In the front of a servo motor, a ball bearing's outer ring must be clamped without play, yet come free for service. Take the end of the motor's pilot as datum; nothing may stand out of it. Behind it the flange has 4 mm of M24 × 1 thread, a relief of 24.4 mm to 5.6 mm depth, and then a 22 mm seat. The bearing's face lies at 6 mm, and its outer ring spans 18.2 to 22 mm. A 10 mm shaft turns in the middle, with a circlip that sweeps a radius of 8.5 mm between 5 and 6 mm depth. A spring presses the bearing forward with 40 N. The outer face is open to room air. Yearly need: 1,200.

The part is a threaded ring with a nose. It is turned from 303 stainless, which cuts freely and needs no paint on a face that stays in view.

It is 5.6 mm long, so its outer face lies 0.4 mm below the pilot's end when the nose meets the bearing. A ring of 6 mm would end level with the pilot, but only if every size were exact. At ISO 2768-m the ring may be 0.1 mm too long, the pilot 0.1 mm too low and the bearing's shoulder 0.2 mm too shallow, and the face of a 6 mm ring would then stand out by 0.4 mm. The shorter ring is level even then. The nose runs from 19 to 21.6 mm in diameter: it presses on the outer ring alone and clears the 22 mm seat by 0.2 mm. Inside it, a recess 1.6 mm deep lets the circlip turn with 1 mm to spare around it and 0.6 mm in front. The 11 mm bore leaves 0.5 mm round the shaft.

The thread is held by a locking adhesive that a spanner can break. The spanner takes two 3 mm holes, 15.8 mm apart and 2.4 mm deep, which leave 1.6 mm of metal above the recess.

CAD program (build123d, mm):

```python
"""Bearing retainer. z = 0 is its outer face. Its nose clamps the front bearing's outer ring."""

from build123d import *

PILOT_H = 2.5
FRONT_BEARING_AT = 3.5
RACE_CLEAR_D = 19  # inside the nose, which touches the outer ring only
RETAINER_D = 24
RETAINER_BORE, RETAINER_EDGE = 11, 0.7
RETAINER_NOSE_D, RETAINER_RECESS = 21.6, 1.6
RETAINER_SUNK = 0.4  # below the pilot's end, so that no sum of tolerances lifts the outer face out of it
SPANNER_PITCH = 15.8
SPANNER_D = 3
SPANNER_H = 2.4
SPANNER_HOLES = [(side * SPANNER_PITCH / 2, 0) for side in (1, -1)]


def facing_front(z):
    """A plane at z that looks toward the shaft's tip."""
    return Plane((0, 0, z), x_dir=(1, 0, 0), z_dir=(0, 0, -1))


def half_section(*points):
    """The sketch of a turned shape, from (diameter, z) corners."""
    with BuildSketch(Plane.XZ) as sketch:
        with BuildLine():
            Polyline([(d / 2, z) for d, z in points], close=True)
        make_face()
    return sketch.sketch


length = PILOT_H + FRONT_BEARING_AT - RETAINER_SUNK
step = length - RETAINER_RECESS
with BuildPart() as retainer:
    revolve(half_section(
        (RETAINER_BORE, 0), (RETAINER_D - 2 * RETAINER_EDGE, 0), (RETAINER_D, RETAINER_EDGE), (RETAINER_D, step - RETAINER_EDGE),
        (RETAINER_D - 2 * RETAINER_EDGE, step), (RETAINER_NOSE_D, step), (RETAINER_NOSE_D, length), (RACE_CLEAR_D, length),
        (RACE_CLEAR_D, step), (RETAINER_BORE, step)))
    with Locations(facing_front(0)), Locations(SPANNER_HOLES):
        Hole(SPANNER_D / 2, SPANNER_H)

result = retainer.part
```
